- Stand a switch box on top of a valve actuator, over the end of its turning shaft.
- Datum: the actuator's flat top, on the shaft axis.
- Actuator: four M5 threads on 50 × 25 mm. The shaft end is 17.8 mm across and 20 mm high, with a 28 mm washer at its foot.
- Switch box: its underside must lie at 23 mm, so that its own shaft engages the actuator's slot. It has four M5 threads on 21 × 25 mm, the 21 along the 50. Its 10 mm shaft hangs through, with a circlip about 15 mm wide.
- The box is screwed to the bracket on the bench. The pair is then bolted to the actuator with a ring spanner, under the box.
- Stay within the box's 98 mm outline.
- Load: the box's weight and pulls on its cable. Damp plant rooms.
- 3,000 a year.

One strip of 2 mm DC01, laser cut and bent into a hat, does the job without a press tool. It is powder coated against damp.

The top is at 23 mm, so its underside lies at 21 mm, 1 mm above the shaft end. The shaft end also stands under the 22 mm hole, with 2.1 mm to spare all round, so sheet 3 mm thick would clear it too. But the box's screws need the flat between the bends: M5 button heads, 9.5 mm across, reach 15.25 mm from the middle. In 2 mm sheet the flat runs to 15.5 mm; in 3 mm sheet, with the same legs outside and the same 1 mm inside bends, it would end at 14.5 mm.

The legs are 33 mm apart inside, which clears the 28 mm washer. Outside they measure 37 mm, so each foot bolt's axis is 6.5 mm from the leg and a ring spanner fits over its head. The feet turn outward because a spanner would have little room to swing between the legs. They make the bracket 62 mm long; it is 38 mm wide.

A 22 mm hole lets the box's shaft and circlip through. The bolt holes come within 2.3 to 2.8 mm of the bends and would be pulled out of shape if cut in the flat sheet. They are drilled after bending.

The part in CadQuery (millimetres):

```python
"""Bracket."""

import cadquery as cq

BRACKET_H, BRACKET_L, BRACKET_W, SHEET, BEND_R = 23, 62, 38, 2, 1  # the box's underside lies at 23, 3 above the shaft end
BRACKET_SPAN = 37  # the legs stand a ring spanner inside their bolts
FOOT_HOLES, BOX_BOLTS, SHAFT_HOLE = (50, 25), (21, 25), 22  # VDI/VDE 3845 top pattern 50 x 25
BOLT_HOLE = 5.5

leg, big = BRACKET_SPAN / 2, BEND_R + SHEET
half = [
    (leg, BRACKET_H),
    (leg, SHEET),
    (BRACKET_L / 2, SHEET),
    (BRACKET_L / 2, 0),
    (leg - SHEET, 0),
    (leg - SHEET, BRACKET_H - SHEET),
]
bends = [
    (leg, BRACKET_H, big),
    (leg, SHEET, BEND_R),
    (leg - SHEET, 0, big),
    (leg - SHEET, BRACKET_H - SHEET, BEND_R),
]

bracket = (
    cq.Workplane("XZ")
    .polyline(half + [(-x, z) for x, z in reversed(half)])
    .close()
    .extrude(BRACKET_W / 2, both=True)
)
for x, z, r in bends:
    for side in (1, -1):
        corner = cq.selectors.NearestToPointSelector((side * x, 0, z))
        bracket = bracket.edges("|Y").edges(corner).fillet(r)

top = cq.Workplane("XY", origin=(0, 0, BRACKET_H))
feet = cq.Workplane("XY", origin=(0, 0, SHEET))
bracket = bracket.copyWorkplane(top).hole(SHAFT_HOLE, BRACKET_H)
bracket = bracket.copyWorkplane(feet).rarray(*FOOT_HOLES, 2, 2).hole(BOLT_HOLE, SHEET + 0.5)
bracket = bracket.copyWorkplane(top).rarray(*BOX_BOLTS, 2, 2).hole(BOLT_HOLE, SHEET + 0.5)

result = bracket
```
